Third gear in a servo's reduction train, running free on a fixed 1.48 mm pin. Heights are from its underside.

It takes its drive from a 9-tooth pinion, module 0.6, 10.23 away on one side, at 4.0 to 6.9; a drum 9.8 across turns below that pinion. It drives a 19-tooth wheel, module 0.8, 11.23 away on the other side, at -0.8 to 4.0. Above that wheel stands a 6.5 mm collar that must be cleared. The ratio from the first pinion is 25:9, and the output side has 9 teeth. At stall the tooth forces are 50 N on the input and 96 N on the output, both pushing the same way.

It rests on a 2.9 mm collar at 0; a 3.6 mm boss above it is at 7.1. It is greased once for life, in room air that may be damp. Volume is 20,000 a year.

The two forces add to 146 N on the pin. Over a bore 6.9 long and 1.5 across that is about 14 MPa, so the bore runs the full height. PA6-GF30 should be strong enough for the teeth and is light, and one moulding joins both rows.

The small row sits below and runs 4.3 high, right up to the wheel, which backs the ends of its teeth. It is shifted outward against undercut. The wheel is 15.6 across and passes the neighbour's collar by about 0.15.

A ring 0.6 deep is taken out of the top. It thins the web to 2 mm and leaves a 3.6 hub to run against the boss above. The bore is drilled after moulding, held by the tooth tips, so that it runs true to the teeth.

CAD program (CadQuery, mm):

```python
"""Gear 3."""

import cadquery as cq
from math import acos, cos, hypot, pi, radians, sin, sqrt, tan

SHUT_OFF = 3
LEAD_IN = 0.3
ROOT_R = 0.25
HUB_D = 3.6
DECK = 17.4
THRUST_HIGH = 0.2
NYLON_PLAY = (0.03, 0.25)  # backlash once conditioned, and the play under the mating tips in modules
MESH_3 = (0.6, 9, 25, 0.85, 0.35, 0.05, *NYLON_PLAY)  # gear 2 to gear 3
MESH_4 = (0.8, 9, 19, 0.85, 0.4, 0.1, *NYLON_PLAY)  # gear 3 to the output
PRESSURE_ANGLE = 20
FACE_1 = 0.8
FACE_2 = 1.8
FACE_3 = 2.6
FACE_4 = 4
WHEEL_GAP, FAST_GAP = 0.3, 0.35  # the second over gear 1, whose rim may float 0.2 and rock 0.06, and gear 2's rock 0.04
PIN_HOLE_D = 1.5
RECESS_D, WEB_RECESS = 10, 0.6  # in the top of gear 3


def centres(mesh):
    return mesh[0] * (mesh[1] + mesh[2]) / 2


GEAR_1_Z = DECK + THRUST_HIGH
GEAR_2_Z = GEAR_1_Z + FACE_1 + FAST_GAP
GEAR_3_Z = GEAR_2_Z + FACE_2 + WHEEL_GAP
WHEEL_4_TOP = GEAR_3_Z + FACE_4
WHEEL_3_Z = WHEEL_4_TOP + WHEEL_GAP
TRAIN_TOP = WHEEL_3_Z + FACE_3


def lean(rise, angle):
    return rise * tan(radians(angle))


def toothed(mesh, side, first):
    """Involute outline of the pinion (side 1) or the wheel (-1); one tooth is centred on the angle first.
    Each root is one full round, tangent to the flanks where the mating tips leave them."""
    module, (addendum, shift, bias, backlash, tip_play), (teeth, mates) = mesh[0], mesh[3:], mesh[1:3][::side]
    alpha, pitch_r, mate_r, step = radians(PRESSURE_ANGLE), module * teeth / 2, module * mates / 2, 2 * pi / teeth
    tip_r, mate_tip = pitch_r + module * (addendum + side * shift), mate_r + module * (addendum - side * shift)
    base_r, root_r = pitch_r * cos(alpha), centres(mesh) - mate_tip - module * tip_play
    start_r = hypot(base_r, centres(mesh) * sin(alpha) - sqrt(mate_tip**2 - (mate_r * cos(alpha)) ** 2))
    thick = module * (pi / 2 + 2 * side * shift * tan(alpha)) - side * bias - backlash / 2
    involute = lambda angle: tan(angle) - angle
    half = lambda r: thick / (2 * pitch_r) + involute(alpha) - involute(acos(base_r / r))
    polar = lambda r, angle: cq.Vector(r * cos(angle), r * sin(angle), 0)
    radii = [start_r + (tip_r - start_r) * t for t in (0, 0.08, 0.3, 0.6, 1)]
    half_gap, slope = step / 2 - half(start_r), acos(base_r / start_r)
    handle = 4 / 3 * (start_r * cos(half_gap) - root_r) / cos(half_gap + slope)  # brings the root's curve down to root_r
    outline = cq.Workplane("XY")
    for k in range(teeth):
        middle = radians(first) + k * step
        rising = [polar(r, middle - half(r)) for r in radii]
        falling = [polar(r, middle + half(r)) for r in reversed(radii)]
        near, far = middle + half(start_r), middle + step - half(start_r)
        outline = (
            outline.spline(rising)
            .threePointArc(polar(tip_r, middle), falling[0])
            .spline(falling)
            .bezier([
                falling[-1],
                falling[-1] - polar(handle, near - slope),
                polar(start_r, far) - polar(handle, far + slope),
                polar(start_r, far),
            ])
        )
    return outline.close()


def pinion(mesh, toward):
    """A tooth points toward the wheel."""
    return toothed(mesh, 1, toward)


def wheel(mesh, toward):
    """A gap points toward the pinion."""
    return toothed(mesh, -1, toward + 180 / mesh[2])


top = TRAIN_TOP - GEAR_3_Z
draft = lean(WEB_RECESS, SHUT_OFF)
recess = (
    cq.Workplane("XZ")
    .polyline([
        (HUB_D / 2, top),
        (RECESS_D / 2, top),
        (RECESS_D / 2 - draft, top - WEB_RECESS),
        (HUB_D / 2 + draft, top - WEB_RECESS),
    ])
    .close()
    .revolve(360, (0, 0, 0), (0, 1, 0))
    .faces("<Z")
    .edges()
    .fillet(ROOT_R)
)

result = (
    pinion(MESH_4, 180)
    .extrude(WHEEL_3_Z - GEAR_3_Z)
    .union(wheel(MESH_3, 0).extrude(FACE_3).translate((0, 0, WHEEL_3_Z - GEAR_3_Z)))
    .cut(recess)
    .faces("<Z")
    .workplane(origin=(0, 0, 0))
    .cskHole(PIN_HOLE_D, PIN_HOLE_D + 2 * LEAD_IN, 90)
)
```
